- Supports the foot of a camera mast under the deck of an exhibit rover.
- Datum: the underside of the deck frame, a 4 mm aluminium plate, on the mast's axis.
- Mast: tube 28 mm outside, 25 mm inside. It enters from above through a 30 mm hole, and its end belongs 63 mm below the datum. Cables leave through the open end.
- Above the plate a flange grips the mast up to 19.5 mm over the datum. Its four M5 screws come down through the plate on a 58 mm circle and reach 6.5 mm below it.
- Load: 80 N sideways, 491 mm above the datum.
- Behind the axis, a folded edge under the deck leaves 39 mm of radius.
- Two a year.

Held only by the flange above the plate, the mast could rock in its fit. A deep socket gives it a second hold, 63 mm below the plate. The plate itself still takes the whole moment. The two holds are then 82.5 mm apart, and the foot pushes sideways with 80 × 471.5 / 82.5 = 457 N.

The bore is 28.2 mm, an easy sliding fit. It ends in a ledge with a 24 mm opening. The tube's wall stands on the ledge, and the cables pass through.

The body is 36 mm outside, which leaves a wall of 3.9 mm. Just under the flange the bending is about 24 N m on 2,860 mm³, or 8 MPa.

The flange is 75 mm across, 1.5 mm inside the limit behind. It is 8 mm thick and tapped M5 right through, so the screws from above clamp the plate with no loose nuts. A cone eases the step from flange to body. Two a year are turned from a 6061 billet.

The part in FreeCAD (millimetres):

```python
"""Mast socket. Hangs under the deck frame, which it and the mast flange clamp between them; the mast stands on its ledge."""

import math
import FreeCAD as App
import Part
from FreeCAD import Vector

MAST_D = 28
MAST_FLANGE = 75
MAST_PCD = 58
SOCKET_D, SOCKET_H, SOCKET_T, SOCKET_DEPTH, SOCKET_WAY = 36, 68, 8, 63, 24


def sin(degrees):
    return math.sin(math.radians(degrees))


def cos(degrees):
    return math.cos(math.radians(degrees))


def circle_of(pcd, count=4, start=45):
    return [(pcd / 2 * cos(start + 360 * k / count), pcd / 2 * sin(start + 360 * k / count)) for k in range(count)]


def half_section(*corners):
    """The half section of a round piece from (diameter, z) corners; a third number chamfers that corner."""
    points, spots = [], [Vector(c[0] / 2, 0, c[1]) for c in corners]
    for k, (corner, spot) in enumerate(zip(corners, spots)):
        beside = (spots[k - 1], spots[(k + 1) % len(spots)])
        points += [spot + (other - spot).normalize() * corner[2] for other in beside] if len(corner) > 2 else [spot]
    return Part.Face(Part.makePolygon(points + [points[0]]))


def holes(places, d, depth=8):
    return [Part.makeCylinder(d / 2, depth, Vector(x, y, -depth)) for x, y in places]


MAST_SEAT = MAST_D + 0.2

socket = half_section(
    (MAST_SEAT, 0, 0.8), (MAST_FLANGE, 0, 0.3), (MAST_FLANGE, -SOCKET_T, 0.5), (SOCKET_D + 6, -SOCKET_T), (SOCKET_D, -SOCKET_T - 3),
    (SOCKET_D, -SOCKET_H, 1),
    (SOCKET_WAY, -SOCKET_H, 1), (SOCKET_WAY, -SOCKET_DEPTH), (MAST_SEAT, -SOCKET_DEPTH)
).revolve(Vector(0, 0, 0), Vector(0, 0, 1), 360)
socket = socket.cut(holes(circle_of(MAST_PCD), 5, SOCKET_T))

result = socket
Part.show(result)
```
